At up to 8 bar, this piston drives a steel wedge 2.5 mm forward in a steel cylinder of 12 H8, and a spring returns it. The cylinder's floor and the front stop lie 16 mm apart; the straight bore covers the 9.7 mm next to the floor. The floor's middle is a cone 9.5 mm across, through which the air reaches the resting piston. The spring, 9.4 mm inside and 11.2 mm outside, stands on the front stop and must be 9.5 mm long while the piston rests on the floor. The seal is a U-cup, 12 × 8 × 2.5 mm, with its lips toward the floor. The wedge's shoulder bears on the piston's front end, and its 8 mm shank is 4.04 mm across with a 4.1 mm barb and must hold without other fixings. The piston runs greased at 4 cycles a second, from 5 to 50 °C. Yearly need: 2,000.

The two stops and the stroke set the length: 16 − 2.5 = 13.5 mm. I turn it from acetal, which is light, slides well in a steel bore and lets a barbed shank grip. All but the rear face comes from one chucking, so land, groove and shank hole share an axis.

The front stem is 9 mm across and 7 mm long. It centres the spring, and its end is the forward stop. Behind it a land of 11.9 mm, 2 mm long, guides the piston. Acetal outgrows the steel by about 0.03 mm on this diameter at 50 °C, so the 0.1 mm of play survives.

The seal groove is 8 mm in diameter and 3 mm wide. The rear land is only 11.6 mm, so air passes it to the seal's lips. The shank's hole is 4 mm across and 9 mm deep, so only its drill point reaches under the groove. The air's push on the wedge passes through the shoulder and not the press fit.

The part in FreeCAD (millimetres):

```python
"""Piston: heights from the stem's front end, rising toward the cylinder's floor.

Only BORE_FLOOR, BRIDGE_TOP (the front stop) and PISTON_Z (the stem's end at rest) count from the open rim of the cylinder's housing.
"""

import math
import FreeCAD as App
import Part
from FreeCAD import Vector

BORE_D = 12  # H8
BORE_FLOOR = 34
DRILL_POINT = 140
HOLE_LEAD = 0.3
BRIDGE_TOP = 18
STROKE = 2.5
PISTON_Z = BRIDGE_TOP + STROKE
PISTON_L = BORE_FLOOR - PISTON_Z
STEM_D, STEM_L = 9, 7
LAND_D, LAND_L = BORE_D - 0.1, 2  # +0/-0.02: it runs free up to 60 C, with the wedge pressed in and the cylinder clamped in its holder
BACK_LAND_D = BORE_D - 0.4  # passes the air to the seal's lips
GROOVE_D, GROOVE_W = 8, 3  # for a U-cup 12 x 8 x 2.5
GROOVE_Z = STEM_L + LAND_L
PISTON_CHAMFER = 0.3
SHANK_HOLE_D, SHANK_HOLE_L = 4, 9


def slope(angle):
    return math.tan(math.radians(angle))


def turned(points):
    """The solid turned about Z from a closed profile of (radius, height) points."""
    points = [Vector(r, 0, z) for r, z in points]
    profile = Part.Face(Part.makePolygon(points + points[:1]))
    return profile.revolve(Vector(0, 0, 0), Vector(0, 0, 1), 360)


stem, land, groove, back = STEM_D / 2, LAND_D / 2, GROOVE_D / 2, BACK_LAND_D / 2
piston = turned([
    (0, 0), (stem - PISTON_CHAMFER, 0), (stem, PISTON_CHAMFER), (stem, STEM_L),
    (land - PISTON_CHAMFER, STEM_L), (land, STEM_L + PISTON_CHAMFER), (land, GROOVE_Z), (groove, GROOVE_Z),
    (groove, GROOVE_Z + GROOVE_W), (back, GROOVE_Z + GROOVE_W),
    (back, PISTON_L - PISTON_CHAMFER), (back - PISTON_CHAMFER, PISTON_L), (0, PISTON_L),
])

# Seat of the wedge's shank
hole = SHANK_HOLE_D / 2
seat = turned([
    (0, 0), (hole + HOLE_LEAD, 0), (hole, HOLE_LEAD), (hole, SHANK_HOLE_L),
    (0, SHANK_HOLE_L + hole / slope(DRILL_POINT / 2)),
])

result = piston.cut(seat)
Part.show(result)
```
